This is the right half of a pistol handle for a tube sealer, joined to the left half at x 0 by two 2.9 mm tapping screws that come from this side at y -40, z 36 and y -102, z 45. The 36 mm barrel lies along z with y up from its axis; a trigger 10 mm thick turns on a 3 x 20 mm pin at y -24, z 27, swings 13 degrees back and may go about 1.5 degrees farther in a hard squeeze, when its rear edge must be stopped near y -88. The pin carries about 185 N during a seal, half of it on this side. A 4 mm cord leaves at the bottom at z 58 through a 9 mm boot and must not pull on its joints; gloved hands use it, it gets dropped and wiped, and 150 are needed a year.

Fitting a hand means curved walls, and the inside needs bosses, a stop and a cord grip. Printed nylon makes all of that in one piece without a mould. It is smoothed and painted.

The shell has 2.5 mm walls, which thin to under 2 mm where the front slopes steeply below the barrel, and is 108 mm high, from y -6 to -114. Where the fingers close, the whole handle is 29 to 33 mm wide.

The trigger's slot leaves 0.3 mm beside it. The pivot boss holds the pin over 4.7 mm: 93 N / (3 x 4.7) is 7 MPa, which nylon bears. A 9 mm boss at y -88, z 44 stops a hard squeeze, so the sealing jaw doesn't have to.

A rib 8 mm wide has a 3.6 mm hole for the 4 mm cord, so closing the halves clamps it. Screw holes are 3.2 mm and sunk to 5.8 mm for the heads. The curved seat is 36.2 mm across, which leaves room for adhesive on the barrel.

The model, in CadQuery:

```python
"""Right grip."""

import math
import cadquery as cq

BARREL = 36
TRIGGER_PIVOT = (-24, 27)
TRIGGER_THICK = 10
TRIGGER_STOP = (-88, 44)
GRIP_SCREWS = [(-40, 36), (-102, 45)]
CORD_Z = 58
CORD_GRIP = (-105, -97)
GRIP_ROWS = [(-6, 19.5, 3, 70), (-20, 17, 12, 67), (-35, 14.5, 25, 59), (-60, 15.5, 28, 62), (-92, 16.5, 33, 68), (-114, 15, 37, 69)]


def oval_rows(rows, wall=0):
    """Sections across y, each (y, half width, z0, z1), for a handle."""
    sections = []
    for y, half, z0, z1 in rows:
        radius = 0.9 * min(half, (z1 - z0) / 2) - wall
        u, v0, v1 = half - wall, z0 + wall, z1 - wall
        crown = radius * (1 - math.sqrt(0.5))
        sections.append(
            cq.Workplane("XZ", origin=(0, y, 0))
            .moveTo(-u, v0 + radius)
            .threePointArc((-u + crown, v0 + crown), (-u + radius, v0))
            .lineTo(u - radius, v0)
            .threePointArc((u - crown, v0 + crown), (u, v0 + radius))
            .lineTo(u, v1 - radius)
            .threePointArc((u - crown, v1 - crown), (u - radius, v1))
            .lineTo(-u + radius, v1)
            .threePointArc((-u + crown, v1 - crown), (-u, v1 - radius))
            .close()
            .val()
        )
    return sections


heel, way = GRIP_ROWS[-1], TRIGGER_THICK / 2 + 0.3

form = cq.Workplane(obj=cq.Solid.makeLoft(oval_rows(GRIP_ROWS))).faces("<Y").edges().fillet(3)
hollow = cq.Workplane(
    obj=cq.Solid.makeLoft(
        oval_rows([(GRIP_ROWS[0][0] + 1, *GRIP_ROWS[0][1:]), *GRIP_ROWS[1:-1], (heel[0] + 3, *heel[1:])], 2.5)
    )
)
part = form.cut(hollow)

part = part.union(cq.Workplane("YZ", origin=(way, 0, 0)).pushPoints([TRIGGER_PIVOT]).circle(8 / 2).extrude(14.6 - way))
part = part.union(cq.Workplane("YZ").pushPoints(GRIP_SCREWS).circle(8.5 / 2).extrude(12.5, both=True))
part = part.cut(cq.Workplane("XY", origin=(0, 0, -5)).circle((BARREL + 0.2) / 2).extrude(85))
part = part.cut(cq.Workplane("XY").center(0, (-99 - 10) / 2).rect(2 * way, 99 - 10).extrude(32.5))
part = part.cut(cq.Workplane("XY").center(0, (-97 - 44) / 2).rect(2 * way, 97 - 44).extrude(42))

# takes a hard squeeze, 0.5 past the jaw's stroke
part = part.union(cq.Workplane("YZ").pushPoints([TRIGGER_STOP]).circle(9 / 2).extrude(14.8, both=True))
part = part.cut(cq.Workplane("XZ", origin=(0, heel[0] + 5, CORD_Z)).circle(9 / 2).extrude(6))

# the halves squeeze the 4 mm cord here
cord_length = CORD_GRIP[1] - CORD_GRIP[0]
part = part.union(
    cq.Workplane("XZ", origin=(0, CORD_GRIP[1], CORD_Z - 2))
    .rect(29, 10)
    .extrude(cord_length)
    .edges("|Y")
    .fillet(2)
)
part = part.cut(cq.Workplane("XZ", origin=(0, CORD_GRIP[1], CORD_Z)).circle(3.6 / 2).extrude(cord_length))
part = part.intersect(form)

part = part.cut(cq.Workplane("YZ").pushPoints([TRIGGER_PIVOT]).circle(3.1 / 2).extrude(10.3, both=True))
part = part.cut(cq.Workplane("YZ").pushPoints(GRIP_SCREWS).circle(3.2 / 2).extrude(20))
part = part.cut(cq.Workplane("YZ", origin=(4, 0, 0)).pushPoints(GRIP_SCREWS).circle(5.8 / 2).extrude(16))

result = part.intersect(cq.Workplane("YZ").rect(300, 300).extrude(50))
```
